- Holds a rubber lip inside a thresher's lid. The lip lies on the incoming stalks and throws flying grain back.
- Datum: the top edge of the wall that the stalks pass over, and the upright inner face of the lid's side sheet, which carries this part.
- The lip is 3 thick and 1,262 long. It slopes down and inward at 45°.
- Its seven M6 screws go into weld nuts with flanges of 18.5, welded to the underside of this part's slope. The nuts are 200 apart, on a line 62 above the wall's edge and 58 in from the lid's face.
- The lip's free edge hangs level with the wall's edge.
- Load: stalks and grain brushing past; it swings up with the lid.
- Dust and vibration; 300 a year.

The lip needs a straight 45° seat beside an upright sheet, which is one bend in a strip. The part is laser cut from S235, 2 thick, and folded with an inside radius of 2.

One leg, 110 high, lies against the lid's side sheet and gives room for stitch welds. The other slopes inward for 100, with its bend 120 above the wall's edge. Seven holes of 6.6 sit 18 from its free edge, so the steel backs the rubber past the screws. It ends 49 above the wall's edge, which leaves only soft rubber where the stalks press.

The bend also stiffens the strip along its 1,262, so 2 mm sheet stays straight between welds. It adds little weight for whoever lifts the lid.

The model, in CadQuery:

```python
"""Lid baffle, drawn in its own frame. The origin is the bend's outer corner at mid length, on the lid's inner face and 120 above the wall's edge; x runs along that edge, y inward and z up."""

from math import sqrt, tan, pi
import cadquery as cq

CLEARANCE = {3: 3.4, 4: 4.5, 5: 5.5, 6: 6.6, 8: 9, 10: 11, 12: 13.5, 16: 17.5, 20: 22}
BAFFLE_LENGTH, BAFFLE_WIDTH = 1262, 100
LIP_SCREWS = [(200 * k, BAFFLE_WIDTH - 18) for k in range(-3, 4)]


def bend_radius(thickness):
    return thickness if thickness < 3 else 2 * thickness


def make_lid_baffle():
    thickness = 2
    inside = bend_radius(thickness)
    lip = BAFFLE_WIDTH / sqrt(2)
    step = thickness / sqrt(2)
    inner_corner = (thickness, thickness * tan(pi / 8))

    piece = (
        cq.Workplane("YZ", origin=(-BAFFLE_LENGTH / 2, 0, 0))
        .polyline([(0, 110), (0, 0), (lip, -lip), (lip + step, -lip + step), inner_corner, (thickness, 110)])
        .close()
        .extrude(BAFFLE_LENGTH)
        .edges(cq.selectors.NearestToPointSelector((0, 0, 0)))
        .fillet(inside + thickness)
        .edges(cq.selectors.NearestToPointSelector((0, *inner_corner)))
        .fillet(inside)
    )

    slope = cq.Plane(origin=(0, 0, 0), xDir=(1, 0, 0), normal=(0, 1, 1))
    holes = (
        cq.Workplane(slope)
        .pushPoints(LIP_SCREWS)
        .circle(CLEARANCE[6] / 2)
        .extrude(2 * thickness, both=True)
    )
    return piece.cut(holes)


result = make_lid_baffle()
```
